A cam in an oil-filled box has to be shifted up to 0.2 mm sideways, with the box closed, until two rollers pinch its rib. The cam's hollow shaft runs in two taper roller bearings, 40 x 68 x 19 mm, which face each other at its ends, and each bearing's outer ring sits in a holder that can be turned in an 84 mm bore; a 14 mm hexagon rod on the axis of these bores passes through the shaft and must turn both holders alike. Each holder carries up to 2.9 kN across the shaft, and passes 2.9 kN of thrust to a flat face at least 3 mm behind the ring; two go into every machine, which makes 600 a year.

Turning a ring whose bore lies off centre shifts the shaft without slides or wedges. The bearing's 68 mm seat is therefore 0.2 mm out of line with the outside, which gives the whole travel asked for in a quarter turn.

The lever is tiny: 2.9 kN x 0.2 mm = 0.6 N·m tries to turn the sleeve back, so a light rod can hold it.

I turn the cup from C45, bore the seat off centre and grind the outside, 83.97 mm for an easy fit in its bore. The wall is 7.8 to 8.2 mm. The seat is 17 mm deep in a length of 20 mm.

The floor is only 3 mm thick, since thrust passes straight through it from ring to face and doesn't bend it. A 14.1 mm hexagon in the floor takes the rod. It lies symmetrically about the throw, so the same piece works at both ends, facing either way. A 5 mm oil hole on the side of the throw shows the fitter how the sleeve stands.

The part in CadQuery (millimetres):

```python
"""Eccentric sleeve."""

import math

import cadquery as cq

BEARING_32008 = (40, 68, 19)
SLIP = 0.03
CAM_SLEEVE, CAM_SLEEVE_FLOOR, CAM_SLEEVE_THROW = (84, 20), 3, 0.2  # diameter, length; thick; its bore lies this far off centre
CAM_SLEEVE_MARK = (24, 5)
SETTING_ROD = 14
SETTING_PLAY = 0.1


def make_eccentric_sleeve():  # a cup round each cam bearing; the setting rod turns both alike
    (outside, length), (mark_r, mark_d) = CAM_SLEEVE, CAM_SLEEVE_MARK
    cup = (
        cq.Workplane("XY")
        .circle((outside - SLIP) / 2)
        .extrude(length)
        .faces("<Z or >Z")
        .edges()
        .chamfer(0.5)
    )
    cup = (
        cup.faces(">Z")
        .workplane(origin=(CAM_SLEEVE_THROW, 0, length))
        .hole(BEARING_32008[1], length - CAM_SLEEVE_FLOOR)
        .faces(">Z")
        .edges(cq.selectors.RadiusNthSelector(0))
        .chamfer(1)
    )
    return (
        cup.copyWorkplane(cq.Workplane("XY"))
        .polygon(6, (SETTING_ROD + SETTING_PLAY) / math.cos(math.pi / 6))
        .cutBlind(CAM_SLEEVE_FLOOR)
        .moveTo(mark_r, 0)
        .circle(mark_d / 2)
        .cutBlind(CAM_SLEEVE_FLOOR)
    )


result = make_eccentric_sleeve()
```
